A rescue buoy's control board and radio receiver need a carrier that lifts out of a round hatch as one unit. Depths run inward from the floor of the hatch's O-ring groove. The hatch bore is 92 mm, with a 1 mm chamfer where it meets that floor. The groove is 2.3 mm deep and 110 mm across outside, and lacks an inner wall for its 102 x 3 mm O-ring. A cover with a flat flange closes it; its centring lip, 86.9 mm across, reaches 1.7 mm in, and its switch tails 24 mm. The hull is over 180 mm deep here, dry and hollow. The board is 1.6 mm thick and 82 mm round with flats 58 mm apart, has sockets 10 mm high, and takes 2.9 mm tapping screws at x ±27, y ±21. The receiver, 22 x 40 x 12 mm, has M3 threads 18 mm apart and, in line with them and 11 mm beyond, a 7 mm rod aerial toward each face of the buoy. Leads to both legs and the receiver have plugs up to 13.6 mm across. 600 a year.

The box hangs by its flange, which also does the groove's missing work. It is 102 mm across and 2.3 mm thick, so it forms the O-ring's inner wall, and the cover clamps it.

I mould it in ABS with 2 mm walls and 1.5 degrees of draft. It is 91.4 mm across at the flange, 0.3 mm a side inside the hatch. At 63 mm deep, the board sits on 9 mm bosses with its sockets 40 mm down. That leaves 16 mm under the switch tails for the leads to bend. The bosses have 2.3 mm pilots for the tapping screws.

The receiver goes outside, under the floor, on two 3.4 mm holes, and one aerial passes up through an 8 mm hole. Three 14 mm holes let the plugs through, two for the legs and one for the receiver. The corner under the flange has R1, since the box hangs from it.

The part in CadQuery (millimetres):

```python
"""Electronics box. A cup that hangs in the hatch. Its flange lies between the floor of the hatch's O-ring groove, z = 0, and the cover. z points out of the hatch, so depths are negative."""

import math
import cadquery as cq

CLEAR = {3: 3.4, 4: 4.5, 5: 5.5}
HATCH_BORE = 92
SEAL_T = 2.3
BOX_DEPTH, BOX_WALL, BOX_FLANGE_D, BOX_PLAY, BOX_DRAFT, BOX_CORNER_R = 63, 2, 102, 0.3, 1.5, 1
BOSS_D, BOSS_H, BOSS_PILOT = 6, 9, 2.3
BOARD_SCREWS = [(x, y) for x in (-27, 27) for y in (-21, 21)]
BOARD_Z = BOX_WALL + BOSS_H - BOX_DEPTH
PLUG_HOLE_D = 14  # passes the board's plugs: Micro-Fit 2 x 2, 12.8 over its corners, and XH of four poles, 13.6
GROMMET_X = 9.5
GROMMET_Y = -31.5
RECEIVER_HOLE = (18, 28)
RECEIVER_SCREWS = [(0, 6), (0, 24)]
AERIAL_HOLE_D = 8
AERIAL_Y = 35


def tan(angle):
    return math.tan(math.radians(angle))


def turned(*points):
    """A solid of revolution about z, from (radius, z) corners."""
    return cq.Workplane("XZ").polyline(points).close().revolve(360, (0, 0, 0), (0, 1, 0))


GROMMETS = [(hand * GROMMET_X, GROMMET_Y) for hand in (-1, 1)]


def box_r(z):
    return HATCH_BORE / 2 - BOX_PLAY + z * tan(BOX_DRAFT)


floor, slant = BOX_WALL - BOX_DEPTH, BOSS_H * tan(0.6)
boss = turned((BOSS_PILOT / 2 - slant, floor), (BOSS_D / 2 + 2 * slant, floor), (BOSS_D / 2, BOARD_Z), (BOSS_PILOT / 2 + 0.3, BOARD_Z), (BOSS_PILOT / 2, BOARD_Z - 0.3))

profile = cq.Sketch().polygon([
    (0, -BOX_DEPTH), (box_r(-BOX_DEPTH), -BOX_DEPTH), (box_r(0), 0), (BOX_FLANGE_D / 2, 0), (BOX_FLANGE_D / 2, SEAL_T),
    (box_r(SEAL_T) - BOX_WALL, SEAL_T), (box_r(floor) - BOX_WALL, floor), (0, floor), (0, -BOX_DEPTH),
])
for x, z, radius in (
    (box_r(floor) - BOX_WALL, floor, BOX_CORNER_R),
    (box_r(0), 0, BOX_CORNER_R),
    (box_r(-BOX_DEPTH), -BOX_DEPTH, BOX_CORNER_R + BOX_WALL),
    (box_r(SEAL_T) - BOX_WALL, SEAL_T, BOX_CORNER_R + BOX_WALL),
):
    profile = profile.reset().vertices(cq.selectors.NearestToPointSelector((x, z, 0))).fillet(radius)
profile = profile.reset()

box = (
    cq.Workplane("XZ")
    .placeSketch(profile)
    .revolve(360, (0, 0, 0), (0, 1, 0))
    .copyWorkplane(cq.Workplane("XY"))
    .pushPoints([*GROMMETS, RECEIVER_HOLE])
    .hole(PLUG_HOLE_D)
    .pushPoints([(0, AERIAL_Y)])
    .hole(AERIAL_HOLE_D)
    .pushPoints(RECEIVER_SCREWS)
    .hole(CLEAR[3])
)
for x, y in BOARD_SCREWS:
    box = box.union(boss.translate((x, y, 0)))

result = box
```
